Where a robot's tool shaft leaves its plastic cover, the shaft's top sinks below the opening at the end of the stroke. Fingers must not reach the turning drive inside. Heights are from the cover's top face, negative downward.

- Cover: 2.5 mm wall with a 38 mm hole. The part goes in from inside, without tools, and must stay put.
- A 34 mm collar on the shaft passes through the full length at up to 1,100 mm/s.
- The drive pulley is a cup of 42.2 mm bore. Its mouth is at -40.5, and it turns at up to 3,630 rpm.
- A buffer inside the cup has its top at -59.5. It must not be touched.
- No lubrication; an occasional light rub must do no harm.
- One per robot, 1,000 robots a year.

The guard has to reach down into a spinning cup without touching it, so it becomes a long thin tube. Acetal suits it: it springs enough to snap in, and it slides dry if the collar or the cup brushes it. At this number it is turned from tube stock, with no mould to pay for.

The bore is 36 mm, which gives the collar 1 mm all round. The tube is 39.2 mm outside, so its wall is 1.6 mm and the cup clears it by 1.5 mm. It ends at -58, 1.5 mm above the buffer, a gap too small for a finger.

At the top a 37.9 mm neck sits in the cover's hole. A barb of 38.8 mm squeezes through from inside and springs out above the wall, while the tube's wider shoulder stops it from below with 0.15 mm of play. The barb tapers toward the top, to start easily.

CAD program (CadQuery, mm):

```python
"""Shaft ring. It snaps into the turret from inside."""

import cadquery as cq

RIM_Z = 40
POST_Z = 70
NUT_FLANGE_T = 6
SCREW_NUT = dict(length=45, head=7, pcd=31)
BUMPER_T = 6
THRUST_T = 6
BRACKET_T = 12
CUP_FLOOR = 8
COVER_WALL = 2.5
TURRET = [(33, 119), (22.3, 134.5)]
RING_D, RING_BORE, RING_LIP, RING_BARB = 38, 36, 1.2, 0.4
WELL_D, WELL_GAP = 39.2, 1.5  # the ring runs on down into the screw pulley, and shuts off the drives when the shaft's top sinks in

BRACKET_TOP = POST_Z + BRACKET_T
SCREW_NUT_TOP = BRACKET_TOP + NUT_FLANGE_T + SCREW_NUT["head"]
CUP_BUMPER_Z = SCREW_NUT_TOP + CUP_FLOOR + THRUST_T
RING_L = RIM_Z + TURRET[1][1] - CUP_BUMPER_Z - BUMPER_T - WELL_GAP

neck, bore, barb, well, shoulder = RING_D / 2 - 0.05, RING_BORE / 2, RING_D / 2 + RING_BARB, WELL_D / 2, -COVER_WALL - 0.15
ring = (
    cq.Workplane("XZ")
    .polyline([(bore, RING_LIP), (neck - 0.1, RING_LIP), (barb, 0.2), (barb, 0), (neck, 0), (neck, shoulder), (well, shoulder), (well, -RING_L), (bore, -RING_L)])
    .close()
    .revolve(360, (0, 0, 0), (0, 1, 0))
)

result = ring
```
